A sprung lever turns in a fork under a cloth hood. This cover, on the fork's left, shapes the hood and keeps cloth and fingers off the mechanism.

Datum: the hinge axis, at the lever's mid-plane.

- Fork: outer face 12.15 mm out. M3 threads 16 mm behind, 41 below (9 mm deep), and 4 behind, 10 above (3 mm deep, with the lever beyond).
- Hood: inside 23 mm out, from 39 ahead to 59 behind, 68 below to 48 above.
- The lever, 16 mm wide, swings out through front and top. Its 23 mm wide end can dip in, higher than 37 mm and up to 31 behind.
- A catch plate moves out to 21.65 mm. It is pressed 38 behind, 14 below; on half the units a 16 mm button sits there.
- An 8 mm post passes 41 behind, 52 below.
- A lower guard hangs by a 4 mm peg, 30 behind, 63.5 below.
- 480 a year.

Between the catch plate at 21.65 mm and the cloth at 23 mm there is little room, so the cover is a thin shell: 0.8 mm thick, its outside at 22.9 mm. Laser-sintered PA12 gives that double-curved shape without a mould.

Three hollow posts, 8.2 mm across, stand on the fork's face. Two take screws and the third, at the rear, is only a rest. The floors under the screw heads are 2 and 5 mm thick, so one M3 × 8 screw fits both places: it enters 6 mm into the deep thread, and just 3 mm into the thin cheek, short of the lever.

The front is open to 10 mm from the mid-plane, 2 mm clear of the lever. High up the opening widens to 16 mm for the lever's broad end. A 22 mm window lets a thumb reach the catch or clears the button. Holes of 8.4 and 4.4 mm pass the post and hold the guard's peg.

CAD program (CadQuery, mm):

```python
"""Left head cover. The hood's former, screwed to the fork: it keeps cloth and wearer off the lever and the catch plate.

The origin lies at the hood's lower edge, 41 mm behind the hinge axis and 68 below it; -x points ahead, -y to the left, z up.
"""

from math import atan2, cos, tan
import cadquery as cq

POST_D = 8
TUBE_TOP = 347
HINGE_HEIGHT, HEAD_REACH = 391, 41
FORK_GAP = 18.3
CHEEK_T = 3
CROSS_BOLT_DROP = 8
PARK_BAR = (38, -14)
SLEEVE_FRONT = -41
SLEEVE_REAR = 19
SLEEVE_W = 48
SLEEVE_SEAM = 323
HOOD_CROWN, HOOD_CROWN_R, HOOD_THROAT, HOOD_THROAT_R, HOOD_EDGE = 454, 36, 350, 6, 20  # two pressed halves
NOSE_X, NOSE_LOW, NOSE_HIGH, NOSE_R = -81, 372, 421, 22
CASE_INSET, CASE_T, CASE_PLAY, CASE_SLIT, CASE_WINDOW = 1.1, 0.8, 0.2, 20, 22
CASE_BAY, CASE_BAY_W = (31, 37), 32  # room for the lever's broad end where it dips in
CASE_SCREWS, CASE_REST = (((16, -41), 2), ((4, 10), 5)), (44, -32)  # each screw with the floor under its head
CASE_BOSS_D, CASE_WELL = 8.2, 6.4
GUARD_NECK = 9
GUARD_PEG_D = 4
CLEARANCE = {3: 3.4, 5: 5.5, 8: 9}


def rounded_outline(*corners):
    """A sketch through (x, y, corner radius) points."""
    points = [corner[:2] for corner in corners]
    outline = cq.Sketch().polygon(points + points[:1])
    for x, y, radius in corners:
        if radius:
            outline = outline.reset().vertices(cq.selectors.NearestToPointSelector((x, y, 0))).fillet(radius)
    return outline.reset()


FORK_SEAT = HINGE_HEIGHT - TUBE_TOP
FORK_W = FORK_GAP + 2 * CHEEK_T
SLEEVE_X = (SLEEVE_FRONT + SLEEVE_REAR) / 2
ON_CHEEK = cq.Workplane(cq.Plane((-HEAD_REACH, -FORK_W / 2, HINGE_HEIGHT - SLEEVE_SEAM), (1, 0, 0), (0, -1, 0)))  # the head's left cheek, seen from the hood
POST_PLACE, PEG_Z = (HEAD_REACH, -FORK_SEAT - CROSS_BOLT_DROP), GUARD_NECK / 2


def hood_side(inset):
    """The hood's outline; an inset one runs on past the opening."""
    top = atan2(HOOD_CROWN - NOSE_HIGH, SLEEVE_REAR - NOSE_X)
    under = atan2(NOSE_LOW - HOOD_THROAT, SLEEVE_FRONT - NOSE_X)
    past = 1 if inset > 0 else 0
    return rounded_outline(
        (SLEEVE_REAR - inset, -past, 0),
        (SLEEVE_REAR - inset, HOOD_CROWN - SLEEVE_SEAM - inset / cos(top) - inset * tan(top), HOOD_CROWN_R - inset),
        (NOSE_X + inset, NOSE_HIGH - SLEEVE_SEAM - inset / cos(top) + inset * tan(top), NOSE_R - inset),
        (NOSE_X + inset, NOSE_LOW - SLEEVE_SEAM + inset / cos(under) - inset * tan(under), NOSE_R - inset),
        (SLEEVE_FRONT + inset, HOOD_THROAT - SLEEVE_SEAM + inset / cos(under) - inset * tan(under), HOOD_THROAT_R + inset),
        (SLEEVE_FRONT + inset, -past, 0))


def hood_form(inset):
    """The left half of the hood as a solid, or with an inset the room in it."""
    return (
        cq.Workplane("XZ")
        .placeSketch(hood_side(inset))
        .extrude(SLEEVE_W / 2 - inset)
        .faces("<Y")
        .edges("not <Z")
        .fillet(HOOD_EDGE - inset)
    )


bosses = (
    ON_CHEEK.pushPoints([place for place, _ in CASE_SCREWS] + [CASE_REST])
    .circle(CASE_BOSS_D / 2)
    .extrude(SLEEVE_W / 2)
)
cover = (
    hood_form(0)
    .cut(hood_form(CASE_INSET + CASE_T))
    .union(bosses)
    .intersect(hood_form(CASE_INSET))
)

outside = ON_CHEEK.workplane(offset=SLEEVE_W / 2)
for place, floor in (*CASE_SCREWS, (CASE_REST, CASE_T)):
    cover = (
        cover.copyWorkplane(outside)
        .pushPoints([place])
        .cboreHole(CLEARANCE[3], CASE_WELL, SLEEVE_W / 2 - floor)
    )
for place, diameter in ((PARK_BAR, CASE_WINDOW), (POST_PLACE, POST_D + 2 * CASE_PLAY)):
    cover = cover.copyWorkplane(outside).pushPoints([place]).hole(diameter)

bay = (
    ON_CHEEK.workplane(offset=-FORK_W / 2)
    .moveTo(CASE_BAY[0] - HOOD_CROWN / 2, CASE_BAY[1] + HOOD_CROWN / 2)
    .rect(HOOD_CROWN, HOOD_CROWN)
    .extrude(CASE_BAY_W / 2, both=True)
)
peg_hole = (
    cq.Workplane("XZ")
    .moveTo(SLEEVE_X, PEG_Z)
    .circle(GUARD_PEG_D / 2 + CASE_PLAY)
    .extrude(SLEEVE_W / 2)
)
slit = (
    cq.Workplane("XY")
    .box(HOOD_CROWN, CASE_SLIT, HOOD_CROWN)
    .translate((SLEEVE_REAR - HOOD_CROWN_R - HOOD_CROWN / 2, 0, 0))
)

result = cover.cut(bay).cut(peg_hole).cut(slit)
```
